- Closes the gap between two conveyor rollers, so that nothing falls through and no hand gets in.
- Datum: on the strip's top face, midway between the rails and between the rollers; x across the lane, y along it, z up.
- Rollers: 50 mm across, axes at y = ±61.25, z = -10. Totes pass 15 mm above the strip.
- Rails: inner faces at x = ±378. M5 screws at y = ±18: at z = -16 on the -x side, and at z = -56 on the +x side.
- Drive belts link the rollers beyond x = 354 and hang down to z = -33.3. A belt must come off upward with the strip in place.
- A guard covers the belts from x = 354, down to z = 2.
- Load: a leaning hand, 150 N in the middle.
- 500 a year.

The belts decide the shape. If the strip ran straight to the +x rail it would pass through the belt's loop, and each belt change would mean unscrewing it. So the top ends at x = 354, where the guard begins, and the tab steps down 40 mm before it goes on to the rail. It passes about 6.7 mm below the belt.

The rest is a channel of 2 mm aluminium 5052, 67 mm wide and 28 mm deep, open side down. It leaves 2.75 mm to each roller at axis height. A hand's 150 N at mid-span gives 28 N m and about 34 MPa. The flat part of the cranked tab, 57 mm wide, sees about 45 MPa (75 N x 23 mm), so the light sheet is ample.

Tabs at both ends have holes for press-in M5 nuts, and the screws come from outside the rails. 5052 bends well, which the cranked tab needs. The end tabs are bent first, the cranked one from its tip.

CAD program (FreeCAD, mm):

```python
"""Deck strip. Fills the gap between two rollers, and stays outside their belt. Drawn on its back; it is screwed between the rails, open side down."""

import FreeCAD as App
import Part
from FreeCAD import Vector

SKIN_T = 2
LANE = 378
GUIDE_X = 354
STRIP_W = 67
STRIP_H = 28
STRIP_SCREW = (18, 16)
STRIP_STEP = 40  # on the belts' side a strip's tab steps down so far, and passes under the belts
CLINCH = {4: 5.4, 5: 6.4, 6: 8.7}
SIDES = (1, -1)


def moved_by(points, dx, dy):
    return [(x + dx, y + dy) for x, y in points]


def holes(shape, x, points, d, depth):
    """Holes that start on the plane at x and go in against its normal, +x."""
    tools = [Part.makeCylinder(d / 2, depth, Vector(x, y, z), Vector(-1, 0, 0)) for y, z in points]
    return shape.cut(tools)


def folded(points, normal, t, radius):
    """The section of a bent sheet with square bends: points along its middle, the normal of their plane, its thickness and its inside radius."""
    ways = [(b - a).normalize() for a, b in zip(points, points[1:])]
    normals = [normal.cross(w) for w in ways]
    back = radius + t / 2
    sides = []
    for off in (t / 2, -t / 2):
        side = []
        last = points[0] + normals[0] * off
        for k, corner in enumerate(points[1:-1]):
            start = corner - ways[k] * back + normals[k] * off
            end = corner + ways[k + 1] * back + normals[k + 1] * off
            centre = corner + (ways[k + 1] - ways[k]) * back
            middle = centre + (ways[k] - ways[k + 1]).normalize() * (start - centre).Length
            side.append(Part.LineSegment(last, start).toShape())
            side.append(Part.Arc(start, middle, end).toShape())
            last = end
        side.append(Part.LineSegment(last, points[-1] + normals[-1] * off).toShape())
        sides.append(side)
    caps = []
    for end in (0, -1):
        across = normals[end] * (t / 2)
        caps.append(Part.LineSegment(points[end] + across, points[end] - across).toShape())
    return Part.Face(Part.Wire([*sides[0], caps[1], *reversed(sides[1]), caps[0]]))


def closed_channel(width, height, t, step=0):
    """A channel across the lane, open toward +z, with a tab bent up at each end; with a step it ends under the near guide, and its tab is cranked on to the rail."""
    x, y, end = LANE - t / 2, (width - t) / 2, GUIDE_X if step else LANE
    tab = [(end - t / 2, t / 2), (end - t / 2, step + t / 2), (x, step + t / 2)] if step else [(x, t / 2)]

    left = 2 * t + 1 - LANE
    section = [Vector(left, py, pz) for py, pz in [(-y, height), (-y, t / 2), (y, t / 2), (y, height)]]
    channel = folded(section, Vector(1, 0, 0), t, t).extrude(Vector(LANE + end - 2 * (2 * t + 1), 0, 0))

    half = width / 2 - 2 * t - 1
    profile = [Vector(px, -half, pz) for px, pz in [(-x, height), (-x, t / 2), *tab, (x, step + height)]]
    tabs = folded(profile, Vector(0, -1, 0), t, t).extrude(Vector(0, 2 * half, 0))
    return channel.fuse(tabs).removeSplitter()


nuts = [(s * STRIP_SCREW[0], STRIP_SCREW[1]) for s in SIDES]
strip = closed_channel(STRIP_W, STRIP_H, SKIN_T, STRIP_STEP)
strip = holes(strip, SKIN_T - LANE, nuts, CLINCH[5], SKIN_T)
strip = holes(strip, LANE, moved_by(nuts, 0, STRIP_STEP), CLINCH[5], SKIN_T)

result = strip
Part.show(result)
```
